Below the window of a laser cutting head, the beam passes through a gas chamber to the nozzle. This part is that chamber. It also acts as an electric screen round the height sensor's signal, so it must conduct.

Datum: its upper shoulder; down is negative.

- Above: an insulating bush with a 24.08 mm bore, 12.5 mm deep, to be glued on and also pinned by two M3 set screws 4 mm up.
- Below: the nozzle cone, with a male M33×1 thread on a 7.8 mm spigot, seats at −50 mm. An O-ring 4 mm thick lies on the spigot's end.
- A brass signal tube, 17 mm across, rises inside to −11 mm and must not touch.
- Gas at 10 bar enters by an M5 fitting. An M5 sensor socket opposite touches the brass tube at −17 mm.
- The beam needs 15 mm at the top.

400 a year.

Aluminium conducts, is light and turns easily. It is anodised, and that film insulates: on the threads that carry the screen's contact it would cut the screen off. The sensor port's M5 thread and the M33×1 thread are therefore masked before anodising and stay bare; the electric contact at both must still be tested. The tube is 42 mm across and 50 mm long, with a neck 24 mm across and 12 mm long for the insulating bush.

The bore is 23 mm, which leaves 3 mm of gas round the brass tube. It narrows by a cone to 16 mm in the neck, still clear of the beam.

The gas port is 7 mm below the shoulder, above the brass tube's end at −11 mm, so the gas can flow down inside it to the nozzle. The sensor port is on the other side at −17 mm. Each has a milled flat, 11 mm wide, on which its fitting seals.

At the lower end is an M33×1 thread, 8 mm long, and a relief of 33.6 mm where the O-ring is squeezed to 3.2 mm. The wall there is 4.2 mm, and 10 bar stress it by 1 × 16.8/4.2 = 4 MPa. The neck is tapped M3 on both sides for the set screws. These holes go through its 4 mm wall into the gas, so the screws go in with thread lock, which seals them.

CAD program (OpenSCAD, mm):

```openscad
// Focus tube.

$fn = 96;

LEAD_IN = 0.5;
GAS_Z = -160;
SENSOR_Z = -170;
BEAM_BORE = 23;
TUBE_THREAD = 33;
WINDOW_END = -153;
FOCUS_END = -203;
GUARD_NECK = [24, 12];  // diameter, length
GUARD_SCREW_Z = 4;

CELL_THREAD = 9;
FOCUS_L = WINDOW_END - FOCUS_END;
TUBE_D = 42;
NECK_BORE = 16;
RELIEF_D = TUBE_THREAD + 0.6;

GAS_PORT = [0, 20, GAS_Z - WINDOW_END];
SENSOR_PORT = [0, -20, SENSOR_Z - WINDOW_END];

// The turned piece; its square outside edges are chamfered.
module turned() {
    c = LEAD_IN;
    rotate_extrude()
        polygon([
            // outside, rising
            [TUBE_D / 2 - c, -FOCUS_L],
            [TUBE_D / 2, -FOCUS_L + c],
            [TUBE_D / 2, -c],
            [TUBE_D / 2 - c, 0],
            [GUARD_NECK[0] / 2, 0],
            [GUARD_NECK[0] / 2, GUARD_NECK[1] - c],
            [GUARD_NECK[0] / 2 - c, GUARD_NECK[1]],
            // bore, falling
            [NECK_BORE / 2 + c, GUARD_NECK[1]],
            [NECK_BORE / 2, GUARD_NECK[1] - c],
            [NECK_BORE / 2, -1.9],
            [BEAM_BORE / 2, -4],
            [BEAM_BORE / 2, CELL_THREAD + 2 - FOCUS_L - c + 2 * c],
            [BEAM_BORE / 2 + c, CELL_THREAD + 2 - FOCUS_L],
            [RELIEF_D / 2, CELL_THREAD + 2 - FOCUS_L],
            [RELIEF_D / 2, CELL_THREAD - 1 - FOCUS_L],
            [TUBE_THREAD / 2, CELL_THREAD - 1 - FOCUS_L],
            [TUBE_THREAD / 2, -FOCUS_L + c],
            [TUBE_THREAD / 2 + c, -FOCUS_L]
        ]);
}

// A round cut down from z = 0, which starts a distance over it.
module cut(d, depth, over) {
    translate([0, 0, -depth])
        cylinder(d = d, h = depth + over);
}

// A flat with an M5 thread through to the bore.
module port() {
    cut(11, 0, 6);
    cut(5, 11, 6);
}

// The holes, on opposite sides, for the two screws that pin the bush to the neck.
module guard_screws(d, depth) {
    for (side = [-1, 1])
        translate([side * GUARD_NECK[0] / 2, 0, GUARD_SCREW_Z])
            rotate([0, side * 90, 0])
                cut(d, depth, 1);
}

// Clear anodised, with the sensor port's M5 thread and the M33x1 thread masked: they carry the screen's contact, which must still be tested at both.
// The M3 set screws go in with thread lock, which seals their holes against the gas.
difference() {
    turned();
    translate(GAS_PORT) rotate([-90, 0, 0]) port();
    translate(SENSOR_PORT) rotate([90, 0, 0]) port();
    guard_screws(3, 5);
}
```
